We need 10,000 of these upright supports a year, two per desk, one part for both places. Datum: vertical centreline x = 0, underside of the desk top z = 0, inner face y = 0.

- Top: cam bolts come down into the leg at x = -128, -96 and 64, 8 mm behind the inner face. Their cams, 15 x 12.5 mm, sit 24 mm down. An 8 x 30 mm dowel stands half sunk at x = 128, 12.5 mm behind that face.
- Bracing panel: bolts with 6.3 x 15 mm threads enter the inner face at x = 163, z = -87, -279 and -343.
- In one place only, a second panel is held by 4.8 mm screws entering 16 mm at x = -140, z = -87 and -375.
- Foot: its crown is at z = -686; 5.5 mm screws enter 54 mm at x = ±64 and ±128.
- Cable sleeve: suits an upright 82 x 47 mm hole, R6, in 25 mm board, centred at x = 114, z = -276.
- Convex edging, 8 mm deep, covers both sides.

Load: 650 N downward.

Foot and top fix the height at 686 mm, and the sleeve fixes the thickness at 25 mm. MDF faced with melamine is ample for the load: 650 N on 348 x 25 mm is under 0.1 MPa. The width of 348 mm leaves 8.5 mm of board beside the panel's bolt holes and 36.5 mm beside the cable opening.

The board is sawn, the opening routed, and the rest drilled. Cam bores 12.5 mm deep leave 8 mm under the drill's point. The 7 mm bolt holes in the upper edge keep 4.5 mm of board to the inner face. The foot's pilots, 4.2 x 56 mm, run up the middle of the thickness, so that the long screws have equal board on both sides.

Every cable leg gets the two pilots for the second panel. They stay empty in one of the two places, which costs less than keeping two kinds of cable leg.

CAD program (CadQuery, mm):

```python
"""Cable leg."""

from math import radians, tan
import cadquery as cq

LENGTH = 1500
BOARD_T = 25
LEG_W, LEG_H, LEG_INSET = 348, 686, 25
RETURN_X = 1279
OPENING_X, OPENING_DROP = 114, 276
SHORT_T = 16
CAM_D, CAM_DEPTH, CAM_AXIS, CAM_SET = 15, 12.5, 8, 24
BOLT_IN = 15
BOLT_HOLE, BOLT_HOLE_L, BOLT_PILOT = 7, 18, 5
DOWEL_D, DOWEL_L, DOWEL_X = 8, 30, 128
LEG_CAMS, END_CAMS = (-128, -96, 64), (87, 279, 343)
LAP_X, LAP_DROPS = -140, (87, 375)  # screws of the second panel, used in one of the two places
DOWEL_HOLE = (DOWEL_D, DOWEL_L / 2 + 1)
FOOT_PILOT = (4.2, 56)
LAP_PILOT = (3.3, 17.5)
FOOT_SCREWS = (-128, -64, 64, 128)
OBLONG = dict(l=77, w=42, r=3.5)
OBLONG_R = 6
SLEEVE_ROOM = 2.5
INNER = LEG_INSET + BOARD_T
BOLT_X = LENGTH - INNER - SHORT_T - RETURN_X + CAM_AXIS  # bolts of the bracing panel

# Each plane's z points out of the board.
INNER_FACE = cq.Plane.named("ZX")
TOP_EDGE = cq.Plane.named("XY")
BOTTOM_EDGE = cq.Plane(origin=(0, 0, -LEG_H), xDir=(1, 0, 0), normal=(0, 0, -1))


def bore(plane, points, d, depth):
    """Drill bodies with pointed tips, going into the board at the points."""
    tip = d / 2 / tan(radians(59))
    drill = (
        cq.Workplane("XZ")
        .polyline([(0, 0), (d / 2, 0), (d / 2, -depth), (0, -depth - tip)])
        .close()
        .revolve(360, (0, 0), (0, 1))
        .val()
    )
    return cq.Workplane(plane).pushPoints(points).eachpoint(lambda loc: drill.moved(loc), True)


leg = cq.Workplane("XY").box(LEG_W, BOARD_T, LEG_H, centered=(True, False, False)).translate((0, -BOARD_T, -LEG_H))

opening = (
    cq.Workplane("XZ")
    .center(OPENING_X, -OPENING_DROP)
    .rect(OBLONG["w"] + 2 * SLEEVE_ROOM, OBLONG["l"] + 2 * SLEEVE_ROOM)
    .extrude(BOARD_T)
    .edges("|Y")
    .fillet(min(OBLONG["r"] + SLEEVE_ROOM, OBLONG_R))
)

result = (
    leg.cut(opening)
    .cut(bore(INNER_FACE, [(-CAM_SET, x) for x in LEG_CAMS], CAM_D, CAM_DEPTH))
    .cut(bore(TOP_EDGE, [(x, -CAM_AXIS) for x in LEG_CAMS], BOLT_HOLE, BOLT_HOLE_L))
    .cut(bore(INNER_FACE, [(-drop, BOLT_X) for drop in END_CAMS], BOLT_PILOT, BOLT_IN + 1.5))
    .cut(bore(BOTTOM_EDGE, [(x, BOARD_T / 2) for x in FOOT_SCREWS], *FOOT_PILOT))
    .cut(bore(TOP_EDGE, [(DOWEL_X, -BOARD_T / 2)], *DOWEL_HOLE))
    .cut(bore(INNER_FACE, [(-drop, LAP_X) for drop in LAP_DROPS], *LAP_PILOT))
)
```
